A cone-shaped thigh wrap closes with a flap that overlaps the wrap's outside. Design the gripping piece under the left flap; loop cloth already covers the surface that it meets.

Datum: the flap's free end and lower edge. The overlap is about 108 mm long at the lower edge and 130 mm at the top, and the flap is 138 to 151 mm high. Its edges are bound with tape 7 mm wide. The loop cloth runs on past the flap's free end. It stops 8 mm short of the overlap's other end, 8 mm above the lower edge and 41 mm below the top of the wrap beneath, which is 137 to 139 mm high; a smooth cuff begins there, where the thighs rub. An upward pull of 180 N on the 6.2° cone gives, without friction, 180/(2π tan 6.2°) = 264 N of tension round the thigh. It is opened many times a day, in lint and sweat. 1,000 a year.

The patch must hold 264 N in shear, with its hooks on loops. I use hook tape, 1 mm thick, sewn to the flap's lining. It follows the cone's curved edges, so it is cut by laser.

It stays 16 mm inside both ends of the overlap and the lower edge. That clears the 7 mm binding and leaves the hooks at least 8 mm inside the loop field there, so a slightly crooked closing does not bare them. At the top it stops 41 mm below the flap's own edge. The flap is taller than the wrap beneath, so away from its free end the hooks overrun the loops by up to about 10 mm and lie idle on the cuff.

What grips is roughly 85 × 81 mm, or 6,900 mm². The shear is 264/6,900 = 0.038 N/mm². Grip after many openings and with lint in the hooks has to be tested.

CAD program (build123d, mm):

```python
"""Left hook patch, curved as it is worn: x to the wearer's left, y backward, z up. The thigh's axis crosses z = 0 at x = 94, y = 5.
Seen from there, the flap's free end lies 22 degrees to the right of straight ahead. The flap's lower edge is at z = 3."""

import math
from dataclasses import dataclass
from functools import cache
from build123d import *

CLOTH = 1
HEAVY = 1.5
MESH = 2
LEAF = 7
BEAD = 3
HIP_X = 94
HIP_Y = 5
WRAP_SLOPE, WRAP_REAR = 6.2, (180, 71, 148)
WRAP_OUTER_TURN = [(150, 72, 153, 25), (120, 73, 159, 58), (90, 73, 161, 35), (62, 73, 154, 35), (34, 73, 147, 60), (6, 73, 143, 60), (-22, 73, 141, 60)]
WRAP_INNER_TURN = [(210, 70, 144, 25), (242, 69, 141, 55), (274, 68, 139, 55), (306, 67.5, 139, 55), (338, 67.5, 139, 54.5), (366, 67.5, 140, 54.5),
                   (394, 67.5, 141, 54.5), (422, 67.5, 142, 54.5)]
WRAP = HEAVY + MESH
CUFF = 40


@dataclass
class Fold:
    """A rolled bend in flat goods. A positive angle turns away from the show face."""
    place: Location     # where the flat before it lies
    start: Vector       # a point of the line where it begins
    way: Vector         # square to that line
    angle: float
    radius: float

    @property
    def length(self):
        return math.radians(abs(self.angle)) * self.radius

    @property
    def axis(self):
        return Axis(self.start - Vector(0, 0, math.copysign(self.radius, self.angle)), Vector(0, 0, 1).cross(self.way))

    def after(self, run):
        """Where the flat lies that leaves the bend after this run."""
        turn = Location((0, 0, 0), self.axis.direction, self.angle * run / self.length)
        return self.place * Pos(self.axis.position) * turn * Pos(-self.axis.position - self.way * run)


class Drape:
    """The form that flat goods take when worn. The pattern's x and y lie in the plane, and z is the height over the show face.
    Steps lead ahead (+x) and behind: a straight run, a bend (angle, radius), or a bend onto a plane (plane, radius)."""

    def __init__(self, plane, ahead=(), behind=()):
        self.place, self.sides, self.ends = plane.location, [], []
        for sense, steps in ((1, ahead), (-1, behind)):
            place, x, folds = self.place, 0, []
            for step in steps:
                if not isinstance(step, tuple):
                    x += sense * step
                    continue
                (angle, radius), way, start = step, Vector(sense, 0), Vector(x, 0)
                if isinstance(angle, Plane):
                    goal = Plane(place.inverse() * angle.location)
                    sign, lean = math.copysign(1, -goal.origin.Z), Vector(goal.z_dir.X, goal.z_dir.Y)
                    angle, way = sign * goal.z_dir.get_angle(Vector(0, 0, 1)), lean.normalized() * sign
                    start = way * (goal.origin.dot(goal.z_dir) / lean.dot(way) - radius * math.tan(math.radians(abs(angle) / 2)))
                folds.append(fold := Fold(place, start, way, angle, radius))
                place, x = fold.after(fold.length), (start.dot(way) + fold.length) / way.X
            self.sides.append(folds)
            self.ends.append(x)

    def at(self, x, y, z=0):
        """The place of a point of the pattern."""
        place = self.place
        for folds in self.sides:
            for fold in folds:
                run = (Vector(x, y) - fold.start).dot(fold.way)
                if run <= 0:
                    break
                place = fold.after(min(run, fold.length))
        return place * Pos(x, y, z)

    def laid(self, pattern, low, high):
        """The pattern as a solid between two heights."""
        faces, middle = [], list(pattern.faces())
        for folds in self.sides:
            middle, rest = parted(middle, folds[0].start, folds[0].way) if folds else (middle, [])
            for fold, following in zip(folds, [*folds[1:], None]):
                count = math.ceil(abs(fold.angle) / 100)
                for k in range(count):
                    bent, rest = parted(rest, fold.start + fold.way * fold.length * (k + 1) / count, fold.way)
                    faces += [rolled(face, fold, fold.length * (k + 0.5) / count, low) for face in bent]
                flat, rest = parted(rest, following.start, following.way) if following else (rest, [])
                faces += [fold.after(fold.length) * Pos(0, 0, low) * face for face in flat]
        faces += [self.place * Pos(0, 0, low) * face for face in middle]
        return Solid.thicken(Shell(faces), high - low)


def parted(faces, start, way):
    """What lies before a line of the pattern, and what lies beyond it."""
    bits = [bit for face in faces for bit in face.split(Plane(start, z_dir=way), Keep.ALL)]
    return [[bit for bit in bits if ((bit.center() - start).dot(way) > 0) == beyond] for beyond in (False, True)]


def rolled(face, fold, run, height):
    """A part of the pattern that lies within a bend, about this run, on the bend's cylinder."""
    sign, across = math.copysign(1, fold.angle), fold.axis.direction
    radius, middle = fold.radius + sign * height, fold.start + fold.way * run

    def seen(p):
        return Vector(radius * math.sin((p - middle).dot(fold.way) / fold.radius), (p - middle).dot(across))

    def curve(edge):
        points = [seen(edge @ (k / 12)) for k in range(13)]
        straight = min(max(abs((p - points[0]).X) for p in points), max(abs((p - points[0]).Y) for p in points)) < 1e-6
        return Edge.make_line(points[0], points[-1]) if straight else Edge.make_spline(points, parameters=list(range(13)))

    outline = Face(Wire([curve(edge) for edge in face.edges()]))
    box = outline.bounding_box()
    centre, side = Vector(0, box.min.Y - 5, height - sign * radius), Vector(radius * math.sin(1), 0, sign * radius * math.cos(1))
    arc = Edge.make_three_point_arc(centre + Vector(-side.X, 0, side.Z), centre + Vector(0, 0, sign * radius), centre + side)
    prism = Solid.extrude(Pos(0, 0, height - radius - 1) * outline, (0, 0, 2 * radius + 2))
    patch = (Face.extrude(arc, (0, box.size.Y + 10, 0)) & prism).face()
    return fold.after(run) * Plane(middle, fold.way, (0, 0, 1)).location * (patch if patch.normal_at().Z > 0 else -patch)


def facing(point, azimuth, elevation=0):
    """The plane through a point that looks so far to the left of straight ahead, and so far up; its x is level."""
    a, e = math.radians(azimuth), math.radians(elevation)
    return Plane(point, (math.cos(a), math.sin(a), 0), (math.sin(a) * math.cos(e), -math.cos(a) * math.cos(e), math.sin(e)))


@dataclass
class Blank:
    """What the cutting room needs to know of a piece."""
    drape: Drape
    pattern: Sketch
    low: float
    high: float
    mirrored: bool = False


def between(first, second):
    """A pattern between two curved edges, cut straight at both ends."""
    with BuildSketch() as pattern:
        with BuildLine():
            Spline(*first)
            Spline(*second)
            for end in (0, -1):
                Line(first[end], second[end])
        make_face()
    return pattern.sketch


def cut_goods(drape, pattern, low, high):
    with BuildPart() as piece:
        add(drape.laid(pattern, low, high))
    piece.part.blank = Blank(drape, pattern, low, high)
    return piece.part


def thigh_face(azimuth, radius):
    a = math.radians(azimuth)
    return facing((HIP_X + radius * math.sin(a), HIP_Y - radius * math.cos(a), 0), azimuth, -WRAP_SLOPE)


THIGH = Drape(thigh_face(*WRAP_REAR[:2]), *([(thigh_face(a, r), bend) for a, r, _, bend in turn] for turn in (WRAP_INNER_TURN, WRAP_OUTER_TURN)))


@cache
def wrap_stations():
    """For each face of the wrap, from the flap's end to the inner end: its foot in the pattern, its upward direction and its height."""
    rows = [(THIGH.place, *WRAP_REAR)]
    for folds, turn in zip(THIGH.sides, (WRAP_INNER_TURN, WRAP_OUTER_TURN)):
        rows += [(fold.after(fold.length), *row[:3]) for fold, row in zip(folds, turn)]
    stations = []
    for place, azimuth, radius, height in sorted(rows, key=lambda row: row[1]):
        face = Plane(place.inverse() * thigh_face(azimuth, radius).location)
        stations.append((face.origin, face.y_dir, height))
    return stations


def wrap_panel(stations, margin, corner, top=0, depth=None):
    """The part of the wrap between these stations, less a margin all round. It may begin some way under the top edge, or end at a depth under it."""
    lower = [foot + up * (height - depth if depth else BEAD + margin) for foot, up, height in stations]
    upper = [foot + up * (height - max(top, margin)) for foot, up, height in stations]
    for edge in (lower, upper):
        for end, inner in ((0, 1), (-1, -2)):
            edge[end] += (edge[inner] - edge[end]).normalized() * margin
    with BuildSketch() as pattern:
        add(between(*([(p.X, p.Y) for p in edge] for edge in (lower, upper))))
        fillet(pattern.vertices(), corner)
    return pattern.sketch


@cache
def make_left_hook_patch():
    return cut_goods(THIGH, wrap_panel(wrap_stations()[:4], 2 * LEAF + 2, 4, top=CUFF + 1), -WRAP - CLOTH, -WRAP)


result = make_left_hook_patch()
```
